We need the support for the gear rack that drives a welding machine's table. It lies along a 5,120 mm bed, on nine level cross members 100 mm wide. Under the rack they are at most 770 mm apart. The rack's seat must be 49.5 mm above them.

Take the rack's pitch line and the bed's mid-length as datums. The rack is 2,702 mm long, with its middle 614 mm toward the front. It has 22 M6 screws at 125 mm and four 8 mm dowels at 750 mm, all 14 mm behind the pitch line. Two sheet covers, centred 8 and 1,710 mm toward the front, each take five M6 screws at 390 mm, 84 mm behind the line. Nothing may pass the line by more than 5 mm, because the pinion's guard runs there.

The teeth push 3 kN lengthwise, 8.5 kN at peak, and up to 3.1 kN sideways. The seat must be straight after welding; we can grind but not mill this length. We build 12 a year.

The sideways tooth force decides the section, because it opens the mesh. I lay a 100 x 50 x 6 mm S235 tube flat, so its wide side resists that force. Between members 770 mm apart, 3,100 x 770³ / (48 x 210,000 x 1.84 x 10^6) gives 0.08 mm at peak. The 100 mm width also takes the rack and the covers' screw row side by side, and ends at the pitch line.

The tube is sawn to the bed's full 5,120 mm and welded to every cross member. Welding bends it, so its top is ground afterwards by 0.5 mm, which brings the seat to 49.5 mm. Only then are the holes drilled, so that they follow the true face. The remaining 5.5 mm of wall gives an M6 screw five and a half turns. With 22 screws sharing the load, that is enough without inserts. The end edges are broken by 0.4 mm.

The model, in FreeCAD:

```python
"""Rack bar. It lies along the bed with its x toward the far end; rack and covers are screwed to its top wall.

Its origin is the middle of the tube: the rack's pitch line lies at y = -50, and the ground seat at z = 24.5."""

import math
import FreeCAD as App
import Part
from FreeCAD import Vector

Z = Vector(0, 0, 1)


def row(count, pitch, middle=0):
    return [middle + (k - (count - 1) / 2) * pitch for k in range(count)]


def grid(xs, ys, zs=0):
    """Every point of the given coordinates; each is a number or a list."""
    xs, ys, zs = (v if isinstance(v, (list, tuple)) else [v] for v in (xs, ys, zs))
    return [Vector(x, y, z) for x in xs for y in ys for z in zs]


def shifted(points, x=0, y=0, z=0):
    return [p + Vector(x, y, z) for p in points]


EDGE_BREAK = 0.4  # on the cut edges that a hand meets
SKIM = 0.5
TABLE = Vector(0, -1080, 780)
BED_Y = (-3200, 1920)
BED_L, BED_MIDDLE = BED_Y[1] - BED_Y[0], sum(BED_Y) / 2
RACK_TUBE = (100, 50, 6)
MODULE = 2
PINION_TEETH = 30
PINION_R = MODULE * PINION_TEETH / 2
RACK_HOLE_X = -14  # from the pitch line
RACK_HOLES, RACK_PINS = grid(RACK_HOLE_X, row(22, 125)), grid(RACK_HOLE_X, row(4, 750))
DRIVE_Y = -915  # on the table
RACK_BAR_X = -80
RACK_Y = TABLE.y + DRIVE_Y + 118 * MODULE * math.pi  # a whole number of teeth from the pinion
COVER_L = 1700
COVER_SCREW_X = -34
COVER_Y, COVER_SCREW_Y = row(2, COVER_L + 2, BED_Y[0] + COVER_L + 1), row(5, 390)


def holes(shape, points, d, depth, way=Z):
    """Plain holes from the points along way; those of 6 are tapped M6 through, those of 8 take the dowels."""
    return shape.cut([Part.makeCylinder(d / 2, depth, p, way) for p in points])


def rounded_bar(w, h, length, r):
    """A bar along x, about the origin, with its long edges rounded to r."""
    bar = Part.makeBox(length, w, h, Vector(-length / 2, -w / 2, -h / 2))
    return bar.makeFillet(r, [e for e in bar.Edges if abs(e.CenterOfMass.x) < 0.001])


def tube_radius(size):
    return 1.5 * size[2]  # EN 10210


def box_tube(size, length):
    """Hollow section along x, about the origin."""
    (w, h, wall), r = size, tube_radius(size)
    return rounded_bar(w, h, length, r).cut(rounded_bar(w - 2 * wall, h - 2 * wall, length, r - wall))


edge = EDGE_BREAK


def on_top(points):
    return [Vector(p.y - BED_MIDDLE, RACK_BAR_X - p.x, top) for p in points]


top = RACK_TUBE[1] / 2
through = RACK_TUBE[2] + 1  # past the wall, into the hollow

bar = box_tube(RACK_TUBE, BED_L)
bar = bar.cut(Part.makeBox(BED_L, RACK_TUBE[0], SKIM, Vector(-BED_L / 2, -RACK_TUBE[0] / 2, top - SKIM)))

# the outer and inner edges of both ends
bar = bar.makeChamfer(edge, [e for e in bar.Edges if abs(abs(e.CenterOfMass.x) - BED_L / 2) < 0.001])

bar = holes(bar, on_top(shifted(RACK_HOLES, -PINION_R, RACK_Y)), 6, through, -Z)
bar = holes(bar, on_top(shifted(RACK_PINS, -PINION_R, RACK_Y)), 8, through, -Z)
bar = holes(bar, on_top(p for y in COVER_Y for p in shifted(grid(COVER_SCREW_X, COVER_SCREW_Y), RACK_BAR_X, y)), 6, through, -Z)

result = bar
Part.show(result)
```
